For the hollow column under a basket boom we need the front wall, 20 a year. It stands on the base plate between two side walls 200 mm apart, and the back wall is 178 mm behind it, middle to middle. Heights are from the base plate, offsets from the column's centreline. Behind the wall hang a valve block, with two M8 threads 120 mm apart at 370 mm, and a control box, with two M6 threads 80 mm apart at 550 mm. Two 10 mm hoses pass forward to a ram whose 95 mm barrel stands upright on the centreline in front; their grommet needs a 40 mm hole in a 6 mm wall. The lowered boom sweeps down to 1,230 mm. The column is bent forward with about 25 kN m, outdoors.

The grommet settles a 6 mm wall, and the load agrees. If this plate carried the whole bending alone, it would see 25,000 / 178 = 140 kN. Across the grommet's hole (200 − 40) × 6 = 960 mm² remains, so the stress stays below 147 MPa; the side walls take much of it. S355 plate is ample.

The wall is 200 mm wide, to fit between the sides, and 1,200 mm high. That ties the sides together almost up to the boom and leaves 30 mm below its sweep.

The hose hole sits 210 mm up and 70 mm to one side. Its nearest edge is 50 mm from the centreline, just outside the ram's barrel, so the hoses run past it. Two 9 mm holes at 370 mm and two 6.6 mm holes at 550 mm take the screws from the front. It is one flat laser contour, welded in and painted.

The part in build123d (millimetres):

```python
"""Column front, drawn flat: x runs across from the column's centreline, y up and z forward.
y counts from the ground; the top of the base plate is at y = 1070."""

from build123d import *

RAIL_WALL = 8
RISER_WALL = 10
TURRET_Z = 1050
LIFT_BASE_T = 20
COLUMN_GAP = 200
FLOOR_T = 5
BOX_BOLTS = [(-40, 0), (40, 0)]
BANK_BOLTS = [(-60, 0), (60, 0)]
LIFT_BANK_Z = 1440
LIFT_BOX_Z = 1620
CLEAR = {3: 3.4, 4: 4.5, 5: 5.5, 6: 6.6, 8: 9, 10: 11, 12: 13.5, 16: 17.5}
GROMMETS = {"Rail grommet": (32, RAIL_WALL), "Riser grommet": (40, RISER_WALL + 2), "Pedestal grommet": (60, 10), "Column grommet": (40, 6), "Floor grommet": (50, FLOOR_T)}  # hole, wall
CUT = Mode.SUBTRACT


def holes(diameter, *places):
    """Round holes in the sketch in hand."""
    with Locations(*places):
        Circle(diameter / 2, mode=CUT)


def flat(xs, ys, thickness, *drilled):
    """A rectangular plate; drilled: (diameter, places)."""
    with BuildPart() as plate:
        with BuildSketch():
            with Locations((sum(xs) / 2, sum(ys) / 2)):
                Rectangle(xs[1] - xs[0], ys[1] - ys[0])
            for diameter, places in drilled:
                holes(diameter, *places)
        extrude(amount=thickness)
    return plate.part


def about(centre, places):
    return [(centre[0] + x, centre[1] + y) for x, y in places]


def both(half):
    return -half, half


LIFT_FLOOR = TURRET_Z + LIFT_BASE_T
COLUMN_HOSE_WAY = (70, 1280)

hole, wall = GROMMETS["Column grommet"]

result = flat(both(COLUMN_GAP / 2), (LIFT_FLOOR, 2270), wall, (CLEAR[8], about((0, LIFT_BANK_Z), BANK_BOLTS)), (CLEAR[6], about((0, LIFT_BOX_Z), BOX_BOLTS)), (hole, [COLUMN_HOSE_WAY]))
```
